Inside an electric lift, this hollow shaft joins motor, brake and ball nut. Heights are from the lower bearing's underside.

- Bearings of 40 bore at 0 to 12 and 19 to 31, with 7 mm spacers above each; then the motor's rotor, 40 bore, 38 to 56.
- A 3 mm ring and an M30 × 1.5 lock nut, 10.7 high, clamp that whole stack and set the bearings' preload.
- Ball nut: flange face at −14, body 28 across up to 26, four M5 screws on a 38 circle from below. Its 16 mm screw passes right through.
- Brake disc at 71.5 to 85.5, bore 27 with flats 24 apart; it must float lengthwise and holds 2 N m.
- A lid lies at 88.
- Axial load 3.9 kN at peak; the rotor's air gap is 0.6.
- 120 a year, in a sealed housing.

With only 0.6 mm round the rotor, bearings, rotor and ball nut have to run true to each other, so one turned piece carries them all. C45 gives a firm thread and bearing seat.

From below, a 50 mm flange, 14 thick, takes the ball nut's screws in blind M5 threads and is the shoulder for the bearings. The seat above is 39.99 mm and stops at 53, 3 mm short of the rotor's end. The lock nut therefore presses on the rotor and not on the shaft, and its force reaches the bearings. An undercut of 27.7 mm lets the thread run out.

The bore is 28.05 mm up to height 28, which centres the ball nut's body, then 18 to clear the screw. The thinnest ring that carries the axial load, at the undercut, has 348 mm²: 3,900 N gives 11 MPa.

The top is 26.9 mm with flats 23.9 apart, so the brake disc slides but can't turn. It ends at 86, under the lid.

The model, in CadQuery:

```python
"""Spindle. z runs up its axis; the lower bearing's underside, from which the brief counts heights, lies at z = 370."""

import math
import cadquery as cq


def sin(angle):
    return math.sin(math.radians(angle))


def cos(angle):
    return math.cos(math.radians(angle))


def tan(angle):
    return math.tan(math.radians(angle))


def circle_of(pcd, count, first=0):
    return [(pcd / 2 * cos(first + k * 360 / count), pcd / 2 * sin(first + k * 360 / count)) for k in range(count)]


SIDES = (1, -1)  # toward +x and -x
PITCH = {3: 0.5, 4: 0.7, 5: 0.8, 6: 1, 8: 1.25, 10: 1.5, 12: 1.75, 16: 2}  # ISO 261 coarse
EDGE = 0.5  # chamfer on turned corners
HEAD_Z = 369
LID_Z = 461
NUT_Z, NUT_FLANGE_T, NUT_L, NUT_SCREWS = 346, 10, 50, circle_of(38, 4, 45)  # SFU1605
LIFT_BEARING, LIFT_SPACER, MOTOR_L, SPINDLE_NUT = (40, 62, 12), 7, 18, (30, 45, 10.7)
LIFT_BEARING_Z = (HEAD_Z + 1, HEAD_Z + 1 + LIFT_BEARING[2] + LIFT_SPACER)
LIFT_SPACER_Z = [z + LIFT_BEARING[2] for z in LIFT_BEARING_Z]
MOTOR_Z = LIFT_SPACER_Z[1] + LIFT_SPACER
ROTOR_TOP = MOTOR_Z + MOTOR_L
BRAKE_Z = LID_Z - 20
BRAKE_BORE = 27
BRAKE_FLATS = 24
SPINDLE_TOP = LID_Z - 5
SPINDLE_THREAD = (SPINDLE_NUT[0], 1.5, ROTOR_TOP, BRAKE_Z - 0.5)
SPINDLE_OUTSIDE = (NUT_Z + NUT_FLANGE_T, [(50, LIFT_BEARING_Z[0]), (LIFT_BEARING[0] - 0.01, ROTOR_TOP - 3), (SPINDLE_NUT[0], SPINDLE_THREAD[3]), (BRAKE_BORE - 0.1, SPINDLE_TOP)])
SPINDLE_BORE = (NUT_Z + NUT_FLANGE_T, [(28.05, NUT_Z + NUT_L + 2), (18, SPINDLE_TOP)])
SPINDLE_GROOVES = [(27.7, ROTOR_TOP - 3, 3)]


def contour(shape, inside=False):
    """The (radius, z) corners of a stepped diameter, with every outer edge chamfered."""
    z, steps = shape
    way, points = -1 if inside else 1, []
    for k, (d, end) in enumerate(steps):
        r = d / 2
        before = k == 0 or way * (d - steps[k - 1][0]) > 3 * EDGE
        after = k == len(steps) - 1 or way * (d - steps[k + 1][0]) > 3 * EDGE
        points += [(r - way * EDGE, z), (r, z + EDGE)] if before else [(r, z)]
        points += [(r, end - EDGE), (r - way * EDGE, end)] if after else [(r, end)]
        z = end
    return points


def turned(points):
    """A round piece about the z axis, from the (radius, z) corners of its contour."""
    outline = [(0, points[0][1]), *points, (0, points[-1][1])]
    return cq.Workplane("XZ").polyline(outline).close().revolve(360, (0, 0, 0), (0, 1, 0))


def groove(d, z, width):
    """The ring that a groove takes away, down to diameter d."""
    return cq.Workplane("XZ").moveTo(d / 2, z).rect(10, width, centered=False).revolve(360, (0, 0, 0), (0, 1, 0))


def blind_taps(places, z, d, depth):
    """Blind threads that go up from z, with the core drilled two pitches deeper."""
    pitch = PITCH[d]
    core, drilled = d - pitch, depth + 2 * pitch
    tap = (
        cq.Workplane("XZ")
        .polyline([
            (0, 0),
            (d / 2, 0),
            (d / 2, depth),
            (core / 2, depth),
            (core / 2, drilled),
            (0, drilled + core / 2 / tan(59)),
        ])
        .close()
        .revolve(360, (0, 0, 0), (0, 1, 0))
        .val()
    )
    return cq.Workplane("XY", origin=(0, 0, z)).pushPoints(places).eachpoint(lambda place: tap.moved(place))


def flats(across, z0, z1):
    """Two flats on a round piece, facing along x."""
    return (
        cq.Workplane("XY", origin=(0, 0, z0))
        .pushPoints([(s * across, 0) for s in SIDES])
        .box(across, across, z1 - z0, centered=(True, True, False), combine=False)
    )


spindle = turned(contour(SPINDLE_OUTSIDE)).cut(turned(contour(SPINDLE_BORE, inside=True)))
for d, z, width in SPINDLE_GROOVES:
    spindle = spindle.cut(groove(d, z, width))
spindle = spindle.cut(flats(BRAKE_FLATS - 0.1, BRAKE_Z, SPINDLE_TOP))
spindle = spindle.cut(blind_taps(NUT_SCREWS, SPINDLE_OUTSIDE[0], 5, 8))

result = spindle
```
